The gate on a descender's hook has to snap shut by itself. It turns 31.5° inward when a thumb presses it 19 mm from the pivot, and that should take between 2 and 15 N over the whole turn.

Datum: the gate's pivot on the middle plane of the 3 mm plate that carries it; x right, y up, seen from the front. A 6 mm sleeve runs along the axis. The spring may fill the space behind the plate, 6.25 mm deep and out to a radius of 5.6 mm. The plate has a 3.5 mm hole at (-7.1, -5.5) to anchor one end. The other may push on the inside of the gate's thumb edge, which is at x = 5.1 where y = -11.

Mud reaches it freely, and so does the rope. Yearly need: 20,000.

There is room for a torsion coil round the sleeve, so that is what I use: 1.1 mm stainless 301 spring wire, 4.4 turns, with a mean diameter of 9.2 mm. It stands 6.05 mm high in the 6.25 mm space, and its outside radius is 5.15 mm.

One end runs down and turns into the plate's hole as a hook. The other is a straight leg, 11 mm long, that rests on the inside of the thumb edge. Opening the gate winds the coil tighter.

The rate is 190,000 x 1.1⁴ / (64 x 9.2 x 4.4) = 107 Nmm per radian, or 1.9 per degree. Wound 45° in place, it starts at 84 Nmm and reaches 143 with the gate open. At 19 mm that is 4.4 to 7.5 N. The program draws the spring as fitted, with those 45° already wound in. It has to be coiled with 45° less wrap, which is 4.3 turns at a mean diameter of 9.5 mm; coiled as drawn, it would start at 0 N and miss the 2 N.

With the curvature counted, the wire then sees about 1,200 MPa. I allow about 1,290 for this size, so thicker wire or fewer turns would leave too little margin.

CAD program (CadQuery, mm):

```python
"""Gate spring. Right-hand coil; one leg is hooked in the plate, the other bears on the inside of the gate's thumb edge.

Drawn as fitted with the gate shut, wound 45°. Free, it has 1545° of wrap at a mean diameter of 9.47 mm.
The z axis is the gate's pivot, and the coil climbs away from the plate. To place it from the pivot on the
plate's middle plane, turn it 180° about x, then 150° about z, then move it to z = -2.2.
"""

import cadquery as cq

GATE_WIRE = 1.1
GATE_COIL_R = 4.6
GATE_PITCH = 1.12
GATE_WRAP = 1590
GATE_LEG_R = 2.4
GATE_LEGS = (1.2, 6.2, 11)  # hook, leg to the plate, leg to the gate


def wire_of(path, start, d):
    return (
        cq.Workplane("XY", origin=start)
        .circle(d / 2)
        .sweep(cq.Workplane(obj=path), transition="transformed")
    )


hook, plate_leg, gate_leg = GATE_LEGS
coil = cq.Wire.makeHelix(GATE_PITCH, GATE_PITCH * GATE_WRAP / 360, GATE_COIL_R).Edges()[0]
coil_start, coil_end = coil.positionAt(0), coil.positionAt(1)
out, forward, up = coil.tangentAt(1), cq.Vector(0, 1, 0), cq.Vector(0, 0, 1)
flat = cq.Vector(out.x, out.y, 0).normalized()

leg_end = coil_start - forward * plate_leg
knee_end = leg_end - (forward + up) * GATE_LEG_R
hook_end = knee_end - up * hook

path = cq.Wire.assembleEdges(
    [
        cq.Edge.makeLine(hook_end, knee_end),
        cq.Edge.makeTangentArc(knee_end, up, leg_end),
        cq.Edge.makeSpline(
            [leg_end, coil_start], tangents=[forward, coil.tangentAt(0) * 0.5], scale=False
        ),
        coil,
        cq.Edge.makeSpline(
            [coil_end, coil_end + flat * gate_leg], tangents=[out * 0.5, flat], scale=False
        ),
    ]
)

result = wire_of(path, hook_end.toTuple(), GATE_WIRE)
```
